A safety scanner looks out through a horizontal slot around a transport robot. At two opposite corners this part closes the slot's bottom and holds the lower corner cover, about 1 kg with its lights and camera, to the frame.

Datum: the frame's vertical corner edge; x out from its side face, y out from its end face, mm.

- The cover's inner face runs through (14, −262), (83, −173) with a 5 radius, (83, 99) with a 47 radius, (−156, 99) with a 27 radius and (−228, 47).
- The slot's floor is at height 145. A black skirt, 2 thick behind the cover, ends just beneath and is joined to this part.
- M5 threads in the frame at height 158: side face, y −140 and −80; end face, x −156 and −96.
- Above each pair of threads, another part reaches down to height 170.
- The screws must be reachable through the slot, and the cover must be adjustable.
- 200 a year.

The part is a shelf between a curved cover and a square frame corner, lightly loaded but open to knocks. One piece of 2 mm 5052 sheet does it, laser-cut, bent and painted black. The alloy folds well and can be stitch-welded to the skirt.

The outline follows the cover at 0.5 mm distance, and the frame's two faces likewise, so the slot is closed without the parts binding.

Two flanges, each 90 mm wide and 24 mm high, fold up flat against the frame. They end at height 167, just under the part above. Folding them up rather than down puts the screws inside the slot, where a driver reaches them from outside and no fixing shows on the cover.

Each flange has a round-ended relief at both sides, so the bend does not tear the sheet. The 6.4 mm holes give an M5 screw 0.7 mm each way, so the cover can be set up or down by that much. Sideways, each flange lies flat on its face of the frame and stops the other from moving inward; outward, the cover is set with shims behind a flange, 0.7 mm thick at most.

CAD program (build123d, mm):

```python
"""Corner floor A. The origin is on the ground under the robot's middle, with z up; the frame's corner edge, the brief's datum, stands at x = 366, y = 575."""

import math
from functools import cache
from build123d import *

LENGTH = 1360
WIDTH = 910
SIDE_RECESS, SIDE_FLOOR, SIDE_MOUTH = 70, 310, 400  # depth, and half lengths at its floor and its mouth
END_RECESS, END_FLOOR, END_MOUTH = 53, 135, 208
CORNER_R, SIDE_MOUTH_R, END_MOUTH_R, RECESS_R = 53, 11, 33, 15  # of the deck's outline
DECK_LIP = 3
SLOT_LOW = 145
COVER_T = 3
CARRIER_T = 2
BEND_R = 2
SEAM = 0.5
COVER_HOLE = 6.4
FLANGE_W = 90
FLANGE_H = 24
FLANGE_Y = 465
FLANGE_X = 240
FLANGE_SCREWS = (-30, 30)
FLOOR_SCREW_Z = 158
CORE_X = 366
CORE_Y = 575


def shifted(points, by):
    """The open line through points (x, y[, corner radius]), moved to its left."""
    spots, out = [Vector(*p[:2]) for p in points], []
    lefts = [Vector(0, 0, 1).cross(b - a).normalized() for a, b in zip(spots, spots[1:])]
    for p, spot, a, b in zip(points, spots, lefts[:1] + lefts, lefts + lefts[-1:]):
        moved = spot + (a + b) * (by / (1 + a.dot(b)))
        out.append((moved.X, moved.Y, p[2] - math.copysign(1, a.cross(b).Z) * by if len(p) > 2 and p[2] else 0))
    return out


def outline(points):
    """A face through points (x, y[, corner radius])."""
    ends, edges = [], []
    for before, p, after in zip(points[-1:] + points[:-1], points, points[1:] + points[:1]):
        corner = Vector(*p[:2])
        if len(p) < 3 or not p[2]:
            ends.append((corner, None, corner))
            continue
        a, b = (Vector(*before[:2]) - corner).normalized(), (Vector(*after[:2]) - corner).normalized()
        half = math.acos(a.dot(b)) / 2
        ends.append((corner + a * (p[2] / math.tan(half)), corner + (a + b).normalized() * (p[2] / math.sin(half) - p[2]), corner + b * (p[2] / math.tan(half))))
    for (start, middle, end), following in zip(ends, ends[1:] + ends[:1]):
        if middle is not None:
            edges.append(Edge.make_three_point_arc(start, middle, end))
        if (following[0] - end).length > 1e-6:
            edges.append(Edge.make_line(end, following[0]))
    return Face(Wire(edges))


def strip(points, near, far):
    """The section of a bent sheet that lies between near and far to the left of a line."""
    return outline(shifted(points, near) + shifted(points, far)[::-1])


def facing(origin, normal, x_dir=None):
    """A place whose z points along normal; its y points up, if it can."""
    normal = Vector(normal).normalized()
    across = Vector(0, 0, 1).cross(normal)
    return Location(Plane(origin, x_dir=x_dir or (across if across.length > 0.1 else (1, 0, 0)), z_dir=normal))


DECK_QUARTER = [(WIDTH / 2 - SIDE_RECESS, SIDE_FLOOR, RECESS_R), (WIDTH / 2, SIDE_MOUTH, SIDE_MOUTH_R), (WIDTH / 2, LENGTH / 2, CORNER_R), (END_MOUTH, LENGTH / 2, END_MOUTH_R), (END_FLOOR, LENGTH / 2 - END_RECESS, RECESS_R)]
SKIN = shifted([(WIDTH / 2 - SIDE_RECESS, 0), *DECK_QUARTER, (0, LENGTH / 2 - END_RECESS)], DECK_LIP)[1:-1]  # the covers' outer face round the rear left corner
SKIN = [SKIN[0][:2], *SKIN[1:-1], SKIN[-1][:2]]


def folded_flange(width, height):
    """A flange folded up at the edge y = 0 of a sheet that lies on z = 0 toward +y."""
    with BuildPart(mode=Mode.PRIVATE) as flange:
        with BuildSketch(Plane.YZ):
            add(strip([(0, height), (0, 0, BEND_R + CARRIER_T), (4 * CARRIER_T, 0)], 0, CARRIER_T))
        extrude(amount=width / 2, both=True)
    return flange.part


def flange_relief(width):
    """What is cut from the sheet for that flange: its bend zone, and a round-ended relief at each side."""
    with BuildPart(mode=Mode.PRIVATE) as relief:
        with BuildSketch():
            Rectangle(width + CARRIER_T, 2 * (BEND_R + CARRIER_T))
            with GridLocations(width + CARRIER_T, 0, 2, 1):
                SlotCenterToCenter(2 * (BEND_R + CARRIER_T) + 2, CARRIER_T, rotation=90)
        extrude(amount=2 * CARRIER_T, both=True)
    return relief.part


def corner_plan():
    """The slot's floor or ceiling, between the covers and the frame."""
    edge = shifted(SKIN, COVER_T + SEAM)
    return outline(edge + [(edge[-1][0], CORE_Y + SEAM), (CORE_X + SEAM, CORE_Y + SEAM), (CORE_X + SEAM, edge[0][1])])


def wall_flanges(z, way):
    """Where a floor (way 1) or ceiling (way -1) is folded against the frame's side and end."""
    return [Location(Plane((CORE_X, FLANGE_Y, z), x_dir=(0, -way, 0), z_dir=(0, 0, way))), Location(Plane((FLANGE_X, CORE_Y, z), x_dir=(way, 0, 0), z_dir=(0, 0, way)))]


def flange_screws(z):
    return [facing((CORE_X + CARRIER_T, FLANGE_Y + k, z), (1, 0, 0)) for k in FLANGE_SCREWS] + [facing((FLANGE_X + k, CORE_Y + CARRIER_T, z), (0, 1, 0)) for k in FLANGE_SCREWS]


def corner_floor(flip):
    z = SLOT_LOW - CARRIER_T
    with BuildPart() as floor:
        with BuildSketch(Plane.XY.offset(z)):
            add(corner_plan())
        extrude(amount=CARRIER_T)
        with Locations(*wall_flanges(z, 1)):
            add(flange_relief(FLANGE_W), mode=Mode.SUBTRACT)
            add(folded_flange(FLANGE_W, FLANGE_H))
        with Locations(*flange_screws(FLOOR_SCREW_Z)):
            Cylinder(COVER_HOLE / 2, 3 * CARRIER_T, mode=Mode.SUBTRACT)
        if flip:
            mirror(about=Plane.YZ, mode=Mode.REPLACE)
    return floor.part


@cache
def make_corner_floor_a():
    return corner_floor(False)


result = make_corner_floor_a()
```
